The upper hub of a robot's lower arm has a round mouth through which fitters reach the drive screws and a grease port. It must be closed in use.

- Mouth: 162 mm across, in a flat machined ring 200 mm across.
- Six M6 threads, 12 mm deep, on a 184 mm circle, evenly spaced.
- Nothing inside comes within 40 mm of the ring's face.
- It comes off at each greasing.
- A person may lean on it: 200 N in the middle.
- Indoor factory with dust and splashes; 1,000 are needed a year.

A flat disc does this job, so I cut it by laser from 3 mm mild steel. It needs no tooling, and greasing does not wear it. At 200 mm across it covers the whole machined ring and leaves 19 mm of contact all round the mouth.

Six 6.6 mm holes on the 184 mm circle clear the M6 screws. The hole edges stay 4.7 mm from the rim and 7.7 mm from the mouth.

With 200 N in the middle and the edge held by the screws, the plate sinks F·a²/(16πD) = 200 × 92² / (50.3 × 509,000) = 0.07 mm. A dished or ribbed lid would gain nothing. The disc is tumbled to break its edges, since it is handled at every service, and then painted.

The model, in build123d:

```python
"""Elbow cover."""

import math
from collections import namedtuple
from build123d import *

XP, XM, YP, YM, ZP, ZM = (1, 0, 0), (-1, 0, 0), (0, 1, 0), (0, -1, 0), (0, 0, 1), (0, 0, -1)
STOCK = 3
LEAD_IN = 0.5
CLEAR = {3: 3.4, 4: 4.5, 5: 5.5, 6: 6.6, 8: 9, 10: 11, 12: 13.5, 16: 17.5}
Bolts = namedtuple("Bolts", "m circle angles")


def evenly(count, start=0):
    return tuple(start + k * 360 / count for k in range(count))


Reducer = namedtuple("Reducer", "body flange thick back front carrier face bore case_bolts carrier_bolts ratio")
RED_S = Reducer(284, 347, 32, -40, 52, 250, 62, 70, Bolts(12, 317, evenly(12, 15)), Bolts(16, 200, evenly(9)), 35)
FLOOR_D = 492
FLOOR_MOUTH = 448
FLOOR_T = 3
FLOOR_BOLTS = Bolts(6, 472, evenly(16, 11.25))
BOX_W = 270
BOX_H = 166
WINDOW_W, WINDOW_H, WINDOW_R = 216, 114, 12
PLATE_T, BRACKET_T, BEND_R = 6, 6, 8
GASKET_T = 2
PLATE_SCREWS = [(y, z) for y in (-118, 0, 118) for z in (-70, 70)]  # from the plate's middle
INLETS = [(-82, 0), (82, 0)]  # power, encoders
INLET_CUT, INLET_PITCH = (35, 86), (32, 103)  # heavy-duty housing, size 16 B
USER_INLET, AIR_INLETS = (-36, 36), [(-4, 45), (-4, 23)]
SOCKET_M = 25
BOND_AT = (-56, -36)
BOARD_AT = (0, -20)
BOARD_PITCH = (88, 56)
BATTERY_AT = (32, 40)
BATTERY_D = 25
STOP_T, STOP_W, STOP_R, STOP_GRIP = 20, 40, 205, 10
DOG_X = 310
DOG_L = 128
DOG_T = 40
PIVOT_D = 24
BRIDGE_T = 10
BRIDGE_SCREWS = [(-5, hand * y) for hand in (-1, 1) for y in (108, 138)]
SPRING_X = (200, 272)
HOOK_D = 6
HUB_MOUTH = (232, 162)
COVER_T, COVER_RIM = 3, 19
SIDE_Y, SIDE_SCREWS, SKIRT_SCREWS = -123, [(x, z) for x in (-166, -122) for z in (160, 272)], [(-160, 146), (-128, 146)]
SIDE_FLANGE_X, SIDE_FLANGE_H = -64, 60
USER_OUTLET, AIR_OUTLETS = (-162, 256), [(-162, 202), (-162, 168)]
TRAY_SCREWS = [(-170, -25), (-122, 25)]
JACKET_D, JACKET_CLIP_X = 45, -72
STOP_BOLTS = Bolts(6, 15, evenly(2, 90))
RETAINER_T = 3
RETAINER_PITCH = 62
BUNDLE_D = 20


def frame(at=(0, 0, 0), out=ZP, turn=0):
    """The plane through at that faces out, turned about its normal."""
    out = Vector(out)
    along = Vector(XP) if abs(out.X) < 0.01 else Vector(YP) if abs(out.X) > 0.99 else Vector(ZP)
    return Plane(at, along.rotate(Axis((0, 0, 0), out), turn), out)


def place(at=(0, 0, 0), out=ZP, turn=0):
    return frame(at, out, turn).location


def polar(radius, angle):
    return radius * math.cos(math.radians(angle)), radius * math.sin(math.radians(angle))


def circle_of(bolts, at=(0, 0, 0), out=ZP, turn=0):
    return [tuple(frame(at, out, turn).from_local_coords(polar(bolts.circle / 2, a))) for a in bolts.angles]


def eased(corners):
    """The points of each corner (u, v, size): one if sharp, two if chamfered (size < 0), three if rounded."""
    out = []
    for k, corner in enumerate(corners):
        here, size = Vector(corner[:2]), corner[2] if len(corner) > 2 else 0
        if not size:
            out.append([here])
            continue
        a, b = ((Vector(corners[j % len(corners)][:2]) - here).normalized() for j in (k - 1, k + 1))
        half = math.radians(a.get_angle(b)) / 2
        crown = [here + (a + b).normalized() * (size / math.sin(half) - size)] if size > 0 else []
        leg = size / math.tan(half) if size > 0 else -size
        out.append([here + a * leg, *crown, here + b * leg])
    return out


def closed(corners):
    edges = []
    for points, following in zip(corners, corners[1:] + corners[:1]):
        if len(points) > 1:
            edges.append(Edge.make_three_point_arc(*points) if len(points) == 3 else Edge.make_line(*points))
        if (points[-1] - following[0]).length > 1e-5:
            edges.append(Edge.make_line(points[-1], following[0]))
    face = Face(Wire(edges))
    return face if face.normal_at().Z > 0 else -face


def outline(corners):
    return closed(eased(corners))


def box_corners(u0, u1, v0, v1, radius=0):
    return [(u0, v0, radius), (u1, v0, radius), (u1, v1, radius), (u0, v1, radius)]


def oblong(width, height, radius=0, at=(0, 0)):
    return outline(box_corners(at[0] - width / 2, at[0] + width / 2, at[1] - height / 2, at[1] + height / 2, radius))


def disc(diameter, at=(0, 0)):
    return Face(Wire.make_circle(diameter / 2, Plane((*at, 0))))


def spin(profile, on=Plane.XY, mode=Mode.ADD):
    """Revolves corners (radius, z) about the plane's normal."""
    with BuildSketch(Plane(on.origin, on.x_dir, -on.y_dir)) as section:
        add(outline(profile))
    revolve(section.sketch, Axis(on.origin, on.z_dir), mode=mode)


def rod(diameter, z0, z1, on=Plane.XY, mode=Mode.ADD):
    prism([disc(diameter)], z0, z1, on, mode)


def prism(faces, z0, z1, on=Plane.XY, mode=Mode.ADD):
    with BuildSketch(on.offset(z0)) as section:
        add(faces)
    extrude(section.sketch, z1 - z0, dir=on.z_dir, mode=mode)


Facing = namedtuple("Facing", "name out at size over keep cored", defaults=(STOCK + 1, None, False))
Seat = namedtuple("Seat", "name out at d depth cored over fit", defaults=(0, 0, STOCK + 1, False))
Drilling = namedtuple("Drilling", "name out at d depth thread pitch spot over reamed", defaults=(0, 0, 0, 0, False))
Groove = namedtuple("Groove", "name out at d width bore slope", defaults=(0,))  # at: on the wall nearer the spindle; slope: it narrows that way
Mouth = namedtuple("Mouth", "name out at d")  # the lead-in of a seat that is cut from its other end


def drilled(name, out, at, d, depth, spot=0, over=0, reamed=False):
    return Drilling(name, out, at, d, depth, 0, 0, spot, over, reamed)


def tap_drill(cut):
    return round(cut.d - cut.pitch + 0.01, 1)


def machine(cuts):
    """Takes the machined features off the part that is being built."""
    holes = []
    for cut in cuts:
        with BuildPart() as tool:
            if isinstance(cut, Facing):
                prism([oblong(*cut.size)], 0, cut.over)
                if cut.keep:
                    prism([outline(box_corners(*cut.keep))], 0, cut.over, mode=Mode.SUBTRACT)
            elif isinstance(cut, Seat) and cut.fit:
                spin([(0, -cut.depth), (cut.d / 2, -cut.depth), (cut.d / 2, -LEAD_IN), (cut.d / 2 + LEAD_IN, 0), (0, 0)])
            elif isinstance(cut, Seat):
                rod(cut.d, -cut.depth, cut.over)
            elif isinstance(cut, Groove):
                spin([(0, -cut.width), (cut.d / 2, -cut.width), (cut.d / 2 - cut.width * math.tan(math.radians(cut.slope)), 0), (0, 0)])
            elif isinstance(cut, Mouth):
                spin([(0, -2 * LEAD_IN), (cut.d / 2 - LEAD_IN, -2 * LEAD_IN), (cut.d / 2 + LEAD_IN, 0), (0, 0)])
            else:
                steps = [(tap_drill(cut), -cut.depth, -cut.thread), (cut.d, -cut.thread, 0)] if cut.thread else [(cut.d, -cut.depth, 0)]
                steps += [(cut.spot, 0, cut.over)] if cut.spot else []
                spin([(0, -cut.depth), *[(d / 2, z) for d, *span in steps for z in span], (0, steps[-1][2])])
        if isinstance(cut, Drilling):
            holes += [tool.part.moved(place(at, cut.out)) for at in cut.at]
        else:
            add(tool.part.moved(place(cut.at, cut.out)), mode=Mode.SUBTRACT, clean=False)
    if holes:
        add(holes, mode=Mode.SUBTRACT, clean=False)


HANGER_X, HANGER_REACH, HANGER_DROP = 44, 51, 70  # its clip's screw
HANGER_SCREWS = [(10, -9), (10, 9)]


def clip_reach(d):
    """From a loop clamp's bundle to its screw."""
    return d / 2 + 9


HUB_COVER_BOLTS = [Bolts(6, mouth + COVER_RIM + 3, evenly(6)) for mouth in HUB_MOUTH]
Sheet = namedtuple("Sheet", "t corners holes taps windows fold cuts", defaults=((), (), (), None, ()))
K_FACTOR = 0.38


def bend_allowance(t):
    return math.pi / 2 * (BEND_R + K_FACTOR * t)


def unfolded(fold, t, height):
    """The x in the flat pattern of a place so high on the flange."""
    return fold + bend_allowance(t) + height - BEND_R - t


def lid(t, diameter, bolts, *holes):
    r = diameter / 2
    return Sheet(t, box_corners(-r, r, -r, r, r), [*holes, *[(x, y, CLEAR[bolts.m]) for x, y, _ in circle_of(bolts)]])


def corners_of(at, pitch):
    return [(at[0] + a * pitch[0] / 2, at[1] + b * pitch[1] / 2) for a in (-1, 1) for b in (-1, 1)]


PLATE_OUTLINE = box_corners(4 - BOX_W / 2, BOX_W / 2 - 4, 3 - BOX_H / 2, BOX_H / 2 - 3, 8)
PLATE_HOLES = [(*p, CLEAR[6]) for p in PLATE_SCREWS]
INLET_SCREWS = [p for at in INLETS for p in corners_of(at, INLET_PITCH)]
BATTERY_SCREW = (BATTERY_AT[0], BATTERY_AT[1] - clip_reach(BATTERY_D))
SIDE_FOLD, HANGER_FOLD, TRAY_FOLD = SIDE_FLANGE_X - BEND_R, HANGER_X - BEND_R - BRACKET_T, 191
HANGER_BLADE = [(28, -19, 4), (28, -66, 8), (100, -66, 5), (100, -36, 5), (52, -36, 8), (52, 19, 8)]  # drop, y, corner radius
LOOP_FOLD, LOOP_DROP = 52, 40
LUG_BOLTS = RED_S.case_bolts._replace(angles=(135, 165, 195, 225))
LUG_HALF = [(-146, 71, 140), (-90, 115, 3), (-108, 138, 6), (-166, 92, 150), (-176, STOP_W / 2, 8), (-STOP_R - STOP_W / 2, STOP_W / 2, STOP_W / 2)]
SHEETS = {
    "connector_plate": Sheet(PLATE_T, PLATE_OUTLINE, [*PLATE_HOLES, (*USER_INLET, SOCKET_M + 0.5), *[(*p, 14.5) for p in AIR_INLETS]],
                             [*[(*p, 4) for p in INLET_SCREWS], *[(*p, 3) for p in corners_of(BOARD_AT, BOARD_PITCH)], (*BATTERY_SCREW, 6), (*BOND_AT, 6)],
                             [box_corners(y - INLET_CUT[0] / 2, y + INLET_CUT[0] / 2, z - INLET_CUT[1] / 2, z + INLET_CUT[1] / 2, 2) for y, z in INLETS]),
    "plate_gasket": Sheet(GASKET_T, PLATE_OUTLINE, PLATE_HOLES, (), [box_corners(-WINDOW_W / 2, WINDOW_W / 2, -WINDOW_H / 2, WINDOW_H / 2, WINDOW_R)]),
    "floor_plate": lid(FLOOR_T, FLOOR_D, FLOOR_BOLTS),
    "floor_gasket": lid(GASKET_T, FLOOR_D, FLOOR_BOLTS, (0, 0, FLOOR_MOUTH + 4)),
    **{name: lid(COVER_T, mouth + 2 * COVER_RIM, bolts) for name, mouth, bolts in zip(("shoulder_cover", "elbow_cover"), HUB_MOUTH, HUB_COVER_BOLTS)},
    "harness_hanger": Sheet(BRACKET_T, [(0, -19, 5), *[(unfolded(HANGER_FOLD, BRACKET_T, z), y, r) for z, y, r in HANGER_BLADE], (0, 19, 5)],
                            [(x, y, CLEAR[6]) for x, y in HANGER_SCREWS], [(unfolded(HANGER_FOLD, BRACKET_T, HANGER_DROP), -HANGER_REACH, 6)], fold=HANGER_FOLD),
    "loop_bracket": Sheet(BRACKET_T, box_corners(-24, unfolded(LOOP_FOLD, BRACKET_T, LOOP_DROP + 12), -28, 28, 8), [(x, y, CLEAR[6]) for x, y, _ in circle_of(STOP_BOLTS)],
                          [(unfolded(LOOP_FOLD, BRACKET_T, LOOP_DROP), clip_reach(BUNDLE_D), 6)], fold=LOOP_FOLD),
    "side_plate": Sheet(PLATE_T, [(-180, 286, 6), (-180, 70, 20), (-134, -34, 6), (-74, -34, 6), (-74, 92, 6), (-108, 92, 4), (-108, 150, 2),
                                  (unfolded(SIDE_FOLD, PLATE_T, SIDE_FLANGE_H), 150, 6), (unfolded(SIDE_FOLD, PLATE_T, SIDE_FLANGE_H), 286, 6)],
                        [*[(*p, CLEAR[8]) for p in SIDE_SCREWS], *[(*p, CLEAR[6]) for p in SKIRT_SCREWS],
                         *[(unfolded(SIDE_FOLD, PLATE_T, SIDE_Y - y), z, d) for (y, z), d in ((USER_OUTLET, SOCKET_M + 0.5), *[(p, 14.5) for p in AIR_OUTLETS])]], fold=SIDE_FOLD),
    "harness_post": Sheet(BRACKET_T, box_corners(60, unfolded(TRAY_FOLD, BRACKET_T, 66), -42, 34, 8),
                          [(-x, -y, CLEAR[6]) for x, y in TRAY_SCREWS],
                          [(-JACKET_CLIP_X, -clip_reach(JACKET_D), 6)], fold=TRAY_FOLD),
    "stop_lug": Sheet(STOP_T, [*LUG_HALF, *[(x, -y, r) for x, y, r in LUG_HALF[::-1]]],
                      cuts=[drilled("bolt holes", ZM, circle_of(LUG_BOLTS, (0, 0, STOP_T - STOP_GRIP)), CLEAR[LUG_BOLTS.m], STOP_GRIP + 1, 20, STOP_T - STOP_GRIP)]),
    "stop_dog": Sheet(DOG_T, [(x, hand * STOP_W / 2, r) for hand in (1, -1) for x, r in ((-DOG_L, 8), (STOP_W / 2, STOP_W / 2))[::hand]],
                      cuts=[drilled("pivot", ZP, [(0, 0, DOG_T)], PIVOT_D, DOG_T + 9, reamed=True), drilled("spring pin", ZM, [(SPRING_X[1] - DOG_X, 0, 0)], HOOK_D, 17)]),
    "dog_bridge": Sheet(BRIDGE_T, [(-23, -155, 10), (12, -155, 10), (24, 0, 200), (12, 155, 10), (-23, 155, 10)], [(*p, CLEAR[12]) for p in BRIDGE_SCREWS],
                        cuts=[drilled("pivot", ZP, [(0, 0, BRIDGE_T)], PIVOT_D, BRIDGE_T + 9, reamed=True)]),
    "bearing_retainer": Sheet(RETAINER_T, box_corners(-37.5, 37.5, -15, 15, 6), [(0, 0, 20), *[(s * RETAINER_PITCH / 2, 0, CLEAR[4]) for s in (-1, 1)]]),
}
sheet = SHEETS["elbow_cover"]

t, outer = sheet.t, BEND_R + sheet.t
with BuildSketch() as flat:
    add(outline(sheet.corners))
    add([disc(d, (x, y)) for x, y, d in (*sheet.holes, *sheet.taps)] + [outline(w) for w in sheet.windows], mode=Mode.SUBTRACT)
with BuildPart() as part:
    if sheet.fold is None:
        extrude(flat.sketch, t, dir=ZP)
    else:
        end = sheet.fold + bend_allowance(t)
        strip = lambda x0, x1: flat.sketch & outline(box_corners(x0, x1, -500, 500))
        bend = strip(sheet.fold, end).bounding_box()
        prism(strip(-500, sheet.fold).faces(), 0, t)
        revolve(Plane.YZ.offset(sheet.fold) * outline(box_corners(bend.min.Y, bend.max.Y, 0, t)), Axis((sheet.fold, 0, outer), YM), 90)
        prism(strip(end, 500).faces(), 0, t, Plane((sheet.fold + outer, 0, outer - end), ZP, XM))
    machine(sheet.cuts)

result = part.part
```
